A bundle of hoses, 22 mm thick, rises past the front edge of a steel shelf and needs a point to be tied to with a 3.6 mm cable tie. The shelf's edge is folded down 23 mm from its top in 3 mm sheet. The bundle's centre stands 11 mm in front of the fold's front face, so nothing may project there. The tie must go round below the fold, and its place along the edge is free within 25 mm of the bundle. It carries only the bundle's weight and small tugs; six a year.

The bundle all but touches the front of the fold, so the lug goes behind it. It is a flat strip of 3 mm S235, 26 wide and 45 long, cut by laser and welded to the fold's rear face.

Of the 45, 15 overlap the fold for the weld and 30 hang below its edge. That leaves room to pass a tie round strip and bundle together, so the strip needs no hole or slot. The corners are rounded to 3 mm, as they lie close to plastic tubes. It is painted together with the shelf.

CAD program (CadQuery, mm):

```python
"""Harness lug."""

import cadquery as cq

STRIP_T = 3
LUG = (26, 45)

thick = STRIP_T
corner = 3

result = cq.Workplane("XY").rect(*LUG).extrude(thick).edges("|Z").fillet(corner)
```
